On a weeding robot's lift, a short square tube stands out from the middle of a steel carriage plate and holds the tools. Brace the top of that tube to the plate, and give the tool bar's clamping bolt its thread.

Datum: the plate's rear face, the centreline, and the tube's top face. The tube is 50 mm wide and 58 mm long. It ends at a steel jaw, 74 mm wide, that rises 20 mm above the tube. Side cheeks bring the tube to 62 mm. The plate's top edge is 19 mm up in the middle, and higher at the sides. The plate is held to its guides by screws 147 mm to each side, 28 mm up, with 12 mm washers. The tool bar crosses the tube 32 mm behind the plate, and an M10 bolt presses on it from above.

With a snagged tine this brace is pushed against the plate with 1.2 kN, or 1.7 kN if the drives stall. Outdoors; 50 a year.

The push arrives in the middle and has to reach the guides, 147 mm to each side. So the brace is a flat beam lying on the tube, deep in the middle and slim at the ends: 58 mm from plate to jaw at the centre, and 12 mm at its tips.

I cut it from 12 mm S235 plate and weld it to plate, cheeks and jaw. At the cheeks' edge each half carries 0.85 kN x 116 mm = 99 N m in the stall case. On a section of 12 x 58 mm that is 15 MPa, and at the slim tips it is about 50, so the thickness isn't set by strength. The thread sets it: 12 mm gives the M10 bolt eight turns, where the tube's wall alone would strip sooner.

The tapped hole sits 32 mm back, over the bar. The tips end 130 mm out, 11 mm short of the guide screws' washers, so a spanner fits. Twelve millimetres of height leaves 7 mm of plate above for the weld. At the jaw it is 74 mm wide, as the jaw is.

The part in CadQuery (millimetres):

```python
"""Carriage rib."""

import cadquery as cq

BAR_T = 12
WELD_ROOM = 6
SLIDE_Y = 660
SLIDE_T = 6
CARRIAGE_T = 8
GUIDE_T = 18
GUIDE_Y = SLIDE_Y + SLIDE_T / 2
CARRIAGE_Y = GUIDE_Y + GUIDE_T / 2
FORK_T = 6
ARM_W = 50
ARM_L = 58
ARM_Y = CARRIAGE_Y + CARRIAGE_T
TOOL_BAR_Y = 712
JAW_HALF = ARM_W / 2 + FORK_T + WELD_ROOM
RIB_HALF = 130
RIB_END = 12


def both_sides(*half):
    """The corners of a symmetric outline, from those of its +u half."""
    return [*half, *[(-u, v) for u, v in reversed(half)]]


rib = (
    cq.Workplane("XY")
    .polyline(both_sides((RIB_HALF, 0), (RIB_HALF, RIB_END), (JAW_HALF, ARM_L)))
    .close()
    .extrude(BAR_T)
    .edges("|Z")
    .filter(lambda e: abs(e.Center().y - RIB_END) < 0.01)
    .fillet(4)
    .faces(">Z")
    .workplane(origin=(0, TOOL_BAR_Y - ARM_Y, BAR_T))
    .hole(10)
)

result = rib
```
